A jointed arm beside a TIG torch aims the filler wire by hand and must then stay put; this is its first link, from the torch clamp's ear to the second link, 200 a year. With the shoulder pivot as datum, the ear is 7 mm thick with a rounded end of 10 mm radius and an M5 thread; the elbow may lie 25 to 35 mm away, where the second link, also 7 mm thick and rounded to 10 mm, has a 5.3 mm hole. Both lie against the same face of this link, and the second one has to fold back toward the ear. The wire pushes with up to 32 N at 110 mm from the shoulder, close to the arc's heat and spatter.

The joints hold by friction between flat faces, so the link is a plain flat bar with rounded ends: 7 mm thick, 20 mm wide, milled from 6061 and anodised. Its ends match the 10 mm radius of the neighbours and give each joint a full face.

The pivots are 31 mm apart. Ear and second link then keep 11 mm between their rounded ends, so the second link can fold well back before it meets the ear.

The shoulder has a 5.3 mm hole, since its screw goes into the ear. The elbow is tapped M5, because there the screw comes through the second link. Neither joint needs a nut.

The worst moment is 32 × 0.11 = 3.5 N m. At a friction of 0.2 on a 5 mm radius it takes 3.5 kN of clamping, which an M5 screw can give.

The model, in build123d:

```python
"""Upper link."""

from build123d import *

PIVOT_HOLE = {5: 5.3, 6: 6.4}
LINK_W = 20
LINK_T = 7
LINK_L = (31, 31, 37)
FACING = {"+Z": (0, 0, 0), "-Z": (180, 0, 0), "+X": (0, 90, 0), "-X": (0, -90, 0), "+Y": (-90, 0, 0), "-Y": (90, 0, 0)}
DOWN = (Align.CENTER, Align.CENTER, Align.MAX)


def on(face, level, points=((0, 0),)):
    """Places on the face that looks that way; each point gives the other two coordinates."""
    k = "XYZ".index(face[1])
    return [Location((*p[:k], level, *p[k:]), FACING[face]) for p in points]


def drill(places, d, depth):
    with Locations(*places):
        Cylinder(d / 2, depth, align=DOWN, mode=Mode.SUBTRACT)


length = LINK_L[0]
first = PIVOT_HOLE[5]
second = 5

with BuildPart() as bar:
    with BuildSketch():
        with Locations((length / 2, 0)):
            SlotCenterToCenter(length, LINK_W)
    extrude(amount=LINK_T)
    drill(on("+Z", LINK_T), first, LINK_T)
    drill(on("+Z", LINK_T, [(length, 0)]), second, LINK_T)

result = bar.part
```
